Everything in a balance's weighing cell is fixed to this part, and micrometres of drift show in the reading. Positions are x from the centre plane, y rearward, z from the bench.

- Bed below: M4 at (±39.5, 100) and (0, -44), faces at z = 20.
- Lower guide flexures: faces looking down at z = 18, (±30, 140).
- Trim bar: seat at z = 60, M3 at (±6, 140); M4 adjusters at (±43, 140), top z = 56, pulling up to 150 N each. Seat to lower faces: 42 ± 0.02 mm.
- Lever: hangs from front faces at y = 10, M3 at (±26, z 55); stop at (0, 119), z = 51.
- Magnet 40 mm wide at (0, 90): M3 screws from below at (±9, 90), 4 mm dowel in the middle. Sensor: M3 at (-5.35 and 13.65, 130). Both seats at z = 29.
- Guard: (±33, 14.5), z = 59.5.
- Weight columns: (±27.5, -0.7 and 44.7), z = 32.
- Weight drive: (0, -58 and -30), z = 28.5.

A carrier 15 mm wide passes through from y = 2 to 38. The cover leaves x = ±49.5, y = -67 to 147. 3,000 a year.

So many seats at different heights suggest a casting with milled faces. Die-cast A380 suits 3,000 a year, and it is stress-relieved before milling so that it keeps its shape.

The base is a plate 4.5 mm thick with a window for the carrier. Pillars rise from it, or drop below it, to each seat. Side ribs, about 3 mm thick and standing 9.5 mm above the plate, stiffen it between the lever's hangers and the rear pillars.

The adjusters' 150 N is the largest force, far above the 5 N being weighed. A cross wall, 4.8 mm thick at the plate and 3.5 mm at its top, ties their pillars to the bar's seat, so the pull closes on itself there.

The lever hangs from two arms that reach inward from posts at the sides. The room under each arm is cored through the plate from below, so the die opens straight without slides. Sharp inside corners would weaken the casting and wear the die. So everything that stands on the plate or drops below it, save the low pads under magnet and sensor, has a 0.8 mm radius at its root, and so have the arms' undersides where they leave their posts. The model leaves the other cast corners sharp, chiefly where the ribs and cross wall run into posts and pillars. A general note on the casting drawing gives them the same 0.8 mm, and the die is cut to it.

Only the clamping faces and seats are milled. Most threads are M3 and cut right through or from an open face.

The part in CadQuery (millimetres):

```python
"""Chassis."""

from math import radians, tan
import cadquery as cq

DRAFT = 1
WALL = 3


def pairs(*points):
    return [(side * x, *rest) for x, *rest in points for side in (-1, 1)]


BASE_Z = 11
INSIDE_Z = BASE_Z + WALL
PAN_Y = 22
PLATE_Z, PLATE_TOP, SEAT_PAD_Z = 24, 28.5, 29
LOW_Z = 18
HIGH_Z = 65
FLEX_PITCH = 12
REAR_HINGE_Y = 134
ARM_X = 30
TRIM, TRIM_GAP, TRIM_SEAT_X, TRIM_ROOT_X, ADJUSTER_X = (95, 8, 5), 4, 6, 12, 43
PIVOT_Y = 10
COIL_Y = 90
PIVOT_X = 26
PIVOT_Z = 49
LEVER_Z = 52
BEAM_W = 8
VANE_Y = 130
VANE_T = 0.3
STOP_Y = 119
STOP_GAP = 1
POT_D = 40
POT_SCREW_X = 9
DOWEL_D = 4
SENSOR_X, SENSOR_PITCH = (BEAM_W + VANE_T) / 2, 19
CARRIER_W = 15
GUARD_Z = 59.5
GUARD_SCREWS = pairs((33, PIVOT_Y + 4.5))
MOUNTS = pairs((39.5, 100)) + [(0, -44)]
BED_T = 6
BED_Z = INSIDE_Z + BED_T
WEIGHT_T = 8.5
WEIGHT_Z = 72
RETAINER_RISE = 1.5
RETAINER_Z = WEIGHT_Z + WEIGHT_T + RETAINER_RISE
COLUMN_H = 50
COLUMN_X = 27.5
COLUMN_Y = 22.7
COLUMNS = pairs((COLUMN_X, PAN_Y - COLUMN_Y), (COLUMN_X, PAN_Y + COLUMN_Y))
BRACKET_SCREWS = [(0, -58), (0, -30)]


def block(x0, x1, y0, y1, z0, z1, angle=DRAFT):
    """A box that narrows from z0 to z1; a negative angle widens it."""
    d = 2 * abs(z1 - z0) * tan(radians(angle))
    w, h = abs(x1 - x0), abs(y1 - y0)
    return (
        cq.Workplane("XY", origin=((x0 + x1) / 2, (y0 + y1) / 2, z0))
        .rect(w, h)
        .workplane(offset=z1 - z0)
        .rect(w - d, h - d)
        .loft(ruled=True)
    )


def peg(at, d, z0, z1, angle=DRAFT):
    """A round boss or core pin that narrows from z0 to z1; a negative angle widens it."""
    h, pnt, way = abs(z1 - z0), cq.Vector(*at, z0), cq.Vector(0, 0, z1 - z0)
    if angle:
        return cq.Solid.makeCone(d / 2, d / 2 - h * tan(radians(angle)), h, pnt, way)
    return cq.Solid.makeCylinder(d / 2, h, pnt, way)


def turned(*points):
    """A piece of revolution about Z from the (radius, z) corners of its section."""
    return cq.Workplane("XZ").polyline(points).close().revolve(360, (0, 0, 0), (0, 1, 0))


HALF_PITCH = FLEX_PITCH / 2
TRIM_Y = REAR_HINGE_Y + HALF_PITCH
TRIM_Z = HIGH_Z - TRIM[2]
PILLARS, TRIM_SEATS, ADJUSTERS = (pairs((x, TRIM_Y)) for x in (ARM_X, TRIM_SEAT_X, ADJUSTER_X))
SENSOR_SCREWS = [(SENSOR_X + s * SENSOR_PITCH / 2, VANE_Y) for s in (-1, 1)]
POT_SCREWS = pairs((POT_SCREW_X, COIL_Y))
STOP_Z, COLUMN_Z = LEVER_Z - STOP_GAP, RETAINER_Z - COLUMN_H
CAST_DRAFT = 1.5
ROOT_R = 0.8  # at the casting's inside corners
CHASSIS_HALF = 48.5
HANG_Z = PIVOT_Z + HALF_PITCH
HINGE_L = 4


def mirrored(half):
    return half + [(-x, *rest) for x, *rest in half[::-1]]


def under_gallows():
    """The room under the two arms from which the lever hangs; it is cored through the plate, and round where the arms leave their posts."""
    return [
        block(s * (PIVOT_X - 6.5), s * (PIVOT_X + 11.5), PIVOT_Y - 3.5, PIVOT_Y + 12, PLATE_Z, PIVOT_Z + HINGE_L / 2, 3)
        .faces(">Z")
        .edges(">X" if s > 0 else "<X")
        .fillet(ROOT_R)
        for s in (-1, 1)
    ]


def chassis_casting():
    """The die casting. Its milled seats are drawn at their finished heights, without the 0.5 mm of stock that the die must add there.
    Cast corners left sharp here, as where ribs and cross wall run into posts and pillars, get ROOT_R by the drawing's general note."""
    rear = TRIM_Y - 4.3, TRIM_Y + 4.3
    corners = mirrored([(19, -66), (19, -20), (CHASSIS_HALF, -2), (CHASSIS_HALF, TRIM_Y + 6.5)])
    plan = (
        cq.Sketch()
        .polygon(corners + corners[:1])
        .vertices("not >Y")
        .fillet(4)
        .reset()
        .vertices(">Y")
        .fillet(2)
        .reset()
    )
    casting = cq.Workplane("XY", origin=(0, 0, PLATE_Z)).placeSketch(plan).extrude(PLATE_TOP - PLATE_Z, taper=3)
    opening = cq.Sketch().rect(CARRIER_W + 6, 52).vertices().fillet(3).reset()
    casting = casting.cut(
        cq.Workplane("XY", origin=(0, 15, PLATE_Z)).placeSketch(opening).extrude(PLATE_TOP - PLATE_Z, taper=-5)
    )

    pieces = [
        block(-TRIM_ROOT_X - 0.6, TRIM_ROOT_X + 0.6, *rear, PLATE_Z, TRIM_Z),
        block(-ADJUSTER_X, ADJUSTER_X, TRIM_Y - 2.5, TRIM_Y + 2.5, PLATE_Z, 52, CAST_DRAFT),
    ]
    for s in (-1, 1):
        pieces += [
            block(s * (ADJUSTER_X - 4.3), s * (ADJUSTER_X + 4.3), *rear, PLATE_Z, TRIM_Z - TRIM_GAP),
            block(s * (ARM_X - 5.5), s * (ARM_X + 5.5), *rear, PLATE_Z, LOW_Z, 3),
            block(s * 42.6, s * 46.2, PIVOT_Y + 4, TRIM_Y, PLATE_Z, 38, 2),
            block(s * (PIVOT_X - 5), s * 47.3, PIVOT_Y - 1.2, PIVOT_Y + 8.8, PLATE_Z, GUARD_Z),
        ]
    pieces += [
        block(-5.7, 5.7, STOP_Y - 4.2, STOP_Y + 4.2, PLATE_Z, STOP_Z, CAST_DRAFT),
        peg((0, COIL_Y), POT_D + 1, PLATE_Z, SEAT_PAD_Z, 5),
        block(SENSOR_X - 14, SENSOR_X + 14, VANE_Y - 4, VANE_Y + 4, PLATE_Z, SEAT_PAD_Z, 5),
    ]
    pieces += [peg(at, 8.5, PLATE_Z, COLUMN_Z, 3) for at in COLUMNS]
    pieces += [peg(at, 9, PLATE_Z, BED_Z, 5) for at in MOUNTS]
    for piece in pieces:
        casting = casting.union(piece)

    top, under = (casting.faces("|Z").filter(lambda f: abs(f.Center().z - z) < 0.1).val() for z in (PLATE_TOP, PLATE_Z))
    roots = [max(top.innerWires(), key=lambda w: w.Length())]  # the joined roots of the side ribs, hanger posts, cross wall and rear pillars
    # The stop, the columns and all that drops below the plate are under 50 round; the window and the low seat pads are over it
    roots += [w for face in (top, under) for w in face.innerWires() if w.Length() < 50]
    casting = casting.newObject([edge for w in roots for edge in w.Edges()]).fillet(ROOT_R)
    for room in under_gallows():
        casting = casting.cut(room)
    return casting


CHASSIS_HOLES = (
    [((*at, TRIM_Z), 3, 2.5, -10) for at in TRIM_SEATS] + [((*at, TRIM_Z - TRIM_GAP), 4, 3.3, -12) for at in ADJUSTERS] + [((0, STOP_Y, STOP_Z), 3, 2.5, -11)]
    + [((*at, GUARD_Z), 3, 2.5, PIVOT_Z + HINGE_L / 2 - GUARD_Z) for at in GUARD_SCREWS]
    + [((*at, COLUMN_Z), 3, 2.5, PLATE_Z - COLUMN_Z) for at in COLUMNS] + [((*at, SEAT_PAD_Z), 3, 2.5, PLATE_Z - SEAT_PAD_Z) for at in SENSOR_SCREWS]
    + [((*at, PLATE_TOP), 3, 2.5, PLATE_Z - PLATE_TOP) for at in BRACKET_SCREWS]
    + [((*at, SEAT_PAD_Z), 0, 3.4, PLATE_Z - SEAT_PAD_Z) for at in POT_SCREWS] + [((0, COIL_Y, SEAT_PAD_Z), 0, DOWEL_D + 0.05, PLATE_Z - SEAT_PAD_Z)]
    + [((*at, LOW_Z), 3, 2.5, 10) for at in PILLARS] + [((*at, BED_Z), 4, 3.3, PLATE_TOP - BED_Z) for at in MOUNTS]
)
RUN_OUT = 2.5  # of a blind hole, beyond its thread


def tapped(at, way, d, depth, blind=True):
    """A tapped hole from its mouth: the thread at its major diameter, then the core hole and the drill's point."""
    core = {1.6: 1.25, 2: 1.6, 3: 2.5, 4: 3.3}[d] / 2
    ends = [(d / 2, depth - RUN_OUT), (core, depth - RUN_OUT), (core, depth), (0, depth + 0.6 * core)] if blind else [(d / 2, depth), (0, depth)]
    return turned((0, 0), (d / 2, 0), *ends).val().moved(cq.Location(cq.Plane(at, (1, 0, 0), way)))


chassis = chassis_casting().cut(block(-CHASSIS_HALF, CHASSIS_HALF, PIVOT_Y - 3, PIVOT_Y, PIVOT_Z, HIGH_Z, 0))
for at, thread, drill, depth in CHASSIS_HOLES:
    hole = tapped(at, (0, 0, depth), thread, abs(depth), abs(depth) >= 10) if thread else peg(at[:2], drill, at[2], at[2] + depth, 0)
    chassis = chassis.cut(hole)
for x in (-PIVOT_X, PIVOT_X):
    chassis = chassis.cut(tapped((x, PIVOT_Y, HANG_Z), (0, 1, 0), 3, 9, False))

result = chassis
```
